At the end of each drone arm, something must carry the motor's mounting plate without help from the thin plastic cup round it. Measure along the arm from the tube's end. The tube is 38.1 mm outside and 36.7 mm inside, with two vertical 2 mm dowel holes at -11. The plate's underside lies 6.3 mm above the tube's axis and its centre at +50. It is screwed on with M3 at 23 mm before and behind that centre, 14.2 mm to each side. Motor screws also come through at 15 mm to each side (M3) and on a 40 mm circle at 45° (M4). A 22 x 8.2 mm motor plug enters on the axis, and its receptacle sits in a 33.7 mm disc inside the tube. The cup's neck is 52 x 41 mm inside. Thrust is 74 N upward at the plate's centre, outdoors; 1,200 a year.

I start from thick 6061-T6 tube, 38.1 x 22.2 mm, because it already has the arm's outside. One chucking turns a sleeve 20 mm long and 36.4 mm across, which leaves 0.15 mm for glue, and a 2 mm ring that stops against the tube's end. The bore is 34 mm for the receptacle's disc, then 25.4 mm for the plug.

Milling from above and below then leaves two prongs with flat tops 6.3 mm above the axis. They end at +77, which is 27 mm past the motor's centre, so the plate is held on both sides of it.

The prongs are 8.5 mm deep, with haunches to 13.3 mm at the root, where the bending is greatest. The weakest section is at the screw holes nearest the tube: 74 N x 23 mm gives about 22 MPa. Dowel holes reamed in a jig keep the seat square.

The model, in CadQuery:

```python
"""Motor fork. Bonded in the tube up to its shoulder, and dowelled. Its two prongs run on under the motor, whose screws pass through them. It lies along z, which is 0 at the tube's end; y is up."""

import math
import cadquery as cq

WHEELBASE = 1200
SEAT = WHEELBASE / 2
CORNERS = ((1, 1), (-1, 1), (-1, -1), (1, -1))
GLUE = 0.15  # bond line
TUBE_D = 38.1  # 1 1/2 inch tube
TUBE_WALL, TUBE_TO = 0.7, 550
TUBE_BORE = TUBE_D - 2 * TUBE_WALL
FLOOR_Z = 6.3
FLOOR_BORE = 22
MOTOR_HOLES = ((3.2, 30, (0, 90, 180, 270)), (4.2, 40, (45, 135, 225, 315)), (3.2, 60, (45, 90, 135, 225, 270, 315)))  # size, circle, angles: M3 and M4 motor feet
FLOOR_SCREWS = tuple((x * 23, y * 14.2) for x, y in CORNERS)
FORK_SLEEVE, FORK_ROOM, FORK_RING, FORK_NECK = 20, 34, 2, 6
FORK_BORE, PLUG_ROOM, PLUG_ROOM_TO = 22.225, 25.4, 24  # 1 1/2 x 7/8 inch tube, opened out for the motor's plug
PRONG_L, PRONG_H, HAUNCH_L, HAUNCH_H = 77, 8.5, 20, 4.8
FORK_PIN_Z = -11
SPIGOT_D = round(TUBE_BORE - 2 * GLUE, 1)
KEY_PRESS = 1.98
M3_HOLE = 3.4


def polar(radius, angle):
    return radius * math.cos(math.radians(angle)), radius * math.sin(math.radians(angle))


def half_section(outline):
    """A turned piece's section through its z axis, from (diameter, z) corners."""
    return cq.Workplane("XZ").polyline([(d / 2, z) for d, z in outline]).close()


FORK_AT = TUBE_TO - SEAT
MOTOR_POINTS = [(size, polar(circle / 2, a)) for size, circle, angles in MOTOR_HOLES for a in angles]
PRONG_HOLES = [(M3_HOLE, spot) for spot in FLOOR_SCREWS] + [(size, spot) for size, spot in MOTOR_POINTS if FLOOR_BORE < 2 * abs(spot[1]) < SPIGOT_D]
PRONG_Z = FLOOR_Z - PRONG_H
LEAD = 0.5  # chamfer

outside = [(SPIGOT_D - 2 * LEAD, -FORK_SLEEVE), (SPIGOT_D, LEAD - FORK_SLEEVE), (SPIGOT_D, 0), (TUBE_D, 0), (TUBE_D, FORK_RING), (SPIGOT_D, FORK_NECK), (SPIGOT_D, PRONG_L - LEAD), (SPIGOT_D - 2 * LEAD, PRONG_L)]
inside = [(FORK_BORE, PRONG_L), (FORK_BORE, PLUG_ROOM_TO), (PLUG_ROOM, PLUG_ROOM_TO), (PLUG_ROOM, -FORK_RING), (FORK_ROOM, -FORK_RING), (FORK_ROOM, -FORK_SLEEVE)]
fork = half_section(outside + inside).revolve(360, (0, 0, 0), (0, 1, 0))

prongs = (
    cq.Workplane("YZ", origin=(0, 0, FORK_RING))
    .polyline([(FLOOR_Z, 0), (FLOOR_Z, PRONG_L), (PRONG_Z, PRONG_L), (PRONG_Z, HAUNCH_L), (PRONG_Z - HAUNCH_H, 0)])
    .close()
    .extrude(TUBE_D, both=True)
)
waste = (
    cq.Workplane("YZ", origin=(0, 0, FORK_RING))
    .moveTo(0, PRONG_L / 2)
    .rect(2 * TUBE_D, PRONG_L)
    .extrude(TUBE_D, both=True)
    .cut(prongs)
)
fork = fork.cut(waste)

fork = fork.cut(
    cq.Workplane("XY", origin=(0, 0, PLUG_ROOM_TO)).box(FLOOR_BORE, TUBE_D, PRONG_L, centered=(True, True, False))
)
for size, (x, y) in PRONG_HOLES:
    fork = fork.cut(cq.Workplane("XZ").moveTo(y, x - FORK_AT).circle(size / 2).extrude(TUBE_D, both=True))
fork = fork.cut(cq.Workplane("XZ").moveTo(0, FORK_PIN_Z).circle(KEY_PRESS / 2).extrude(TUBE_D, both=True))

result = fork
```
